A body panel wraps one corner of a site vehicle. Sizes run from the middle of the vehicle: x toward this end, y toward this side, z from the floor.

- Frame faces: y 628.5 and x 1,198.5.
- M5 threads in the side at x 535 and 900, each at z 440 and 552; in the end at y 280, z 552 and y 190, z 440.
- Neighbouring edges: door x 507, sill z 225, bin z 566 above the side, cabinet z 565 above the end, twin panel y -1.
- A bumper fills everything above z 400 beyond x 928 on the side and beyond y 400 on the end.
- An inner bracket reaches to x 1,194, y 547.
- A 22 mm push button sits at x 698, z 492.5.
- A speaker, 116 mm across with a 100 mm cone, sits behind x 703, z 335.
- Obstacles 130 mm high must pass under the corner.
- 40 a year.

Side, corner and end are one sheet of 1.5 mm DC01, laser-cut, bent twice and powder coated. One piece leaves no seam at the corner that gets knocked.

The corner is a flat facet at 45°, 106 mm wide. It clears the inner bracket by about 8 mm.

Above z 397 the sheet stops at x 925 and y 397, so the bumper has 3 mm of air at both ends and underneath. An edge at z 400 would lie level with the bumper's underside, and would scrape when the bumper is changed with the panel on. Gaps to sill and bin are 2 mm, to the cabinet 1 mm. The lower edge drops from z 227 to 150 toward the corner, which still clears the obstacles.

Screw holes are 6.5 mm for M5, to take up the play of a welded frame. The button gets a 22.3 mm hole. For the speaker, 127 holes of 2.5 mm fill a circle that stays within its cone.

CAD program (CadQuery, mm):

```python
"""Bin end near panel."""

import math
import cadquery as cq

CLEAR = {3: 3.4, 4: 4.5, 5: 5.5, 6: 6.6, 8: 9, 10: 11, 12: 13.5}  # ISO 273 medium
HALF_W, END_X, SKIN, BEND_R = 630, 1200, 1.5, 2
SPINE_Y, INNER_X, OUTER_X = 190, 535, 900
SILL_TOP = 225
BAND_Z = 420
BELT_Z = 565
DOOR_X = 508
RING_X = 698
SCREW_ZS = (440, 552)
END_SCREWS = ((280, 552), (SPINE_Y, 440))
LIP_Z = 400
BUMPER_X = 928
BUMPER_Y = 400
BIN_CORNER = ((1125, HALF_W), (END_X, 555))  # facet in plan


def sin(a):
    return math.sin(math.radians(a))


def cos(a):
    return math.cos(math.radians(a))


def tan(a):
    return math.tan(math.radians(a))


def circle_of(d, count, start=0):
    """Points (x, y) on a pitch circle."""
    return [(d / 2 * cos(start + 360 * k / count), d / 2 * sin(start + 360 * k / count)) for k in range(count)]


SPEAKER_AT = (703, 335)

(x0, y0), (x1, y1) = BIN_CORNER
low, top, seam = SILL_TOP + 2, BELT_Z - 1, DOOR_X + 4
notch = LIP_Z - 3  # air under the bumper, so that it can be changed with the panel on
drop = 150

# the bent sheet in plan, with two 45 degree bends
setback = (BEND_R + SKIN) * tan(22.5)
along, inward = setback * cos(45), SKIN * cos(45)
panel = (
    cq.Workplane("XY", origin=(0, 0, drop))
    .moveTo(seam, y0)
    .lineTo(x0 - setback, y0)
    .tangentArcPoint((x0 + along, y0 - along), relative=False)
    .lineTo(x1 - along, y1 + along)
    .tangentArcPoint((x1, y1 - setback), relative=False)
    .lineTo(x1, 1)
    .lineTo(x1 - SKIN, 1)
    .lineTo(x1 - SKIN, y1 - setback)
    .tangentArcPoint((x1 - along - inward, y1 + along - inward), relative=False)
    .lineTo(x0 + along - inward, y0 - along - inward)
    .tangentArcPoint((x0 - setback, y0 - SKIN), relative=False)
    .lineTo(seam, y0 - SKIN)
    .close()
    .extrude(top - drop)
)

# the bumper's notch round the corner
panel = panel.cut(
    cq.Workplane("XY", origin=(BUMPER_X - 3, BUMPER_Y - 3, notch)).box(300, 300, 200, centered=False)
)

# the lower edge rises to the sill
panel = panel.cut(
    cq.Workplane("XZ", origin=(0, y0 + 1, 0))
    .polyline([(seam - 5, drop - 5), (x0 - 10, drop - 5), (x0 - 10, drop), (1000, low), (seam - 5, low)])
    .close()
    .extrude(SKIN + 2)
)

# screw holes and the ring's hole
panel = panel.cut(
    cq.Workplane("XZ", origin=(0, y0 + 1, 0))
    .pushPoints([(x, z) for x in (INNER_X, OUTER_X) for z in SCREW_ZS])
    .circle((CLEAR[5] + 1) / 2)
    .extrude(SKIN + 2)
)
panel = panel.cut(
    cq.Workplane("XZ", origin=(0, y0 + 1, 0))
    .moveTo(RING_X, (BAND_Z + BELT_Z) / 2)
    .circle(22.3 / 2)
    .extrude(SKIN + 2)
)
panel = panel.cut(
    cq.Workplane("YZ", origin=(x1 + 1, 0, 0))
    .pushPoints(END_SCREWS)
    .circle((CLEAR[5] + 1) / 2)
    .extrude(-(SKIN + 2))
)

# the speaker's grille
grille = [(0, 0)] + [p for k in range(1, 7) for p in circle_of(16 * k, 6 * k)]
panel = panel.cut(
    cq.Workplane("XZ", origin=(0, y0 + 1, 0))
    .pushPoints([(SPEAKER_AT[0] + x, SPEAKER_AT[1] + z) for x, z in grille])
    .circle(2.5 / 2)
    .extrude(SKIN + 2)
)

result = panel
```
